Please design the seal between a mower's battery hatch and the flat face above it. The joint looks at the ground and gets hosed, IPX6.

The hatch has a groove all round the battery opening. Its inner edge is a rectangle of 126 x 50 mm with 5 mm corners; the groove is 3.8 mm wide and 2.2 mm deep. Six screws outside the groove, at x 0 and ±58 and y ±34 from the hatch's centre, pull the hatch up until plastic meets plastic. The hatch is ribbed under the groove.

The seal stays pressed for years between frost and summer heat, and must still seal after the battery has been changed. Yearly need: 100,000.

Years under pressure, in frost and heat, call for a rubber that recovers when the hatch is opened. I choose silicone, pressed in a mould as a closed ring, so there is no joint to leak.

The section is 2.3 mm wide and 3 mm high. In a groove 2.2 mm deep it stands 0.8 mm proud, and closing the hatch squeezes it by 27 %.

Solid rubber changes shape but not volume. The section has 6.9 mm² and the groove about 8.3 mm², so the cord can spread sideways and the hatch still closes hard. It lies in the middle of the groove with 0.75 mm free on each side, and its corners follow the groove's.

The model, in build123d:

```python
"""Hatch gasket. z points up; the hatch's centre lies at x 0, y 60, the groove's floor at z 82.8 and the flat face above at z 85."""

import math
from build123d import *

LOW_FLOOR = 85
GROOVE_DEPTH = 2.2
HATCH_CORD = (2.3, 3)
BAY = (124, 48, 60)  # width, length and y of the battery's bay
HATCH_GROOVE = (1, 4.8)


def outline(corners, grow=0.0, z=0.0):
    """A closed outline through corners (x, y, radius), grown outward."""
    points = [Vector(c[0], c[1], z) for c in corners]
    sense = math.copysign(1, sum(a.X * b.Y - b.X * a.Y for a, b in zip(points, points[1:] + points[:1])))
    runs = []
    for k, (p, corner) in enumerate(zip(points, corners)):
        u, v = (p - points[k - 1]).normalized(), (points[(k + 1) % len(points)] - p).normalized()
        turn = math.atan2(u.cross(v).Z, u.dot(v))
        out = (Vector(u.Y, -u.X) + Vector(v.Y, -v.X)).normalized() * sense
        p = p + out * (grow / math.cos(turn / 2))
        if len(corner) < 3 or not corner[2]:
            runs.append([p])
            continue
        r = max(corner[2] + grow * math.copysign(1, turn * sense), 0.3)
        reach = r * abs(math.tan(turn / 2))
        runs.append([p - u * reach, p + (v - u).normalized() * r * (1 / math.cos(turn / 2) - 1), p + v * reach])
    edges = []
    for run, following in zip(runs, runs[1:] + runs[:1]):
        edges += [Edge.make_three_point_arc(*run)] if len(run) > 1 else []
        edges += [Edge.make_line(run[-1], following[0])] if (run[-1] - following[0]).length > 1e-6 else []
    return Wire(edges)


def rect(x0, x1, y0, y1, r=0):
    return [(x0, y0, r), (x1, y0, r), (x1, y1, r), (x0, y1, r)]


def centred(width, length, r=0, at=(0, 0)):
    return rect(at[0] - width / 2, at[0] + width / 2, at[1] - length / 2, at[1] + length / 2, r)


def sized(table, grow=0.0, r=4):
    return centred(table[0] + 2 * grow, table[1] + 2 * grow, r + grow, (0, table[2]))


def prism(corners, z0, z1, draft=0.0, grow=0.0):
    """An outline at z0, drawn to z1; with draft it narrows on the way."""
    if not draft:
        return Solid.extrude(Face(outline(corners, grow, z0)), (0, 0, z1 - z0))
    return Solid.make_loft([outline(corners, grow, z0), outline(corners, grow - draft * abs(z1 - z0), z1)], ruled=True)


def frame(corners, inner, outer, z0, z1, draft=0.0):
    """A band round an outline, between two distances outward from it."""
    return prism(corners, z0, z1, draft, outer) - prism(corners, z0, z1, -draft, inner)


def cord(plan, groove, floor, wide, high):
    """A sealing cord, free, in the middle of its groove."""
    with BuildPart() as seal:
        add(frame(plan, (sum(groove) - wide) / 2, (sum(groove) + wide) / 2, floor, floor + high))
    return seal.part


result = cord(sized(BAY), HATCH_GROOVE, LOW_FLOOR - GROOVE_DEPTH, *HATCH_CORD)
```
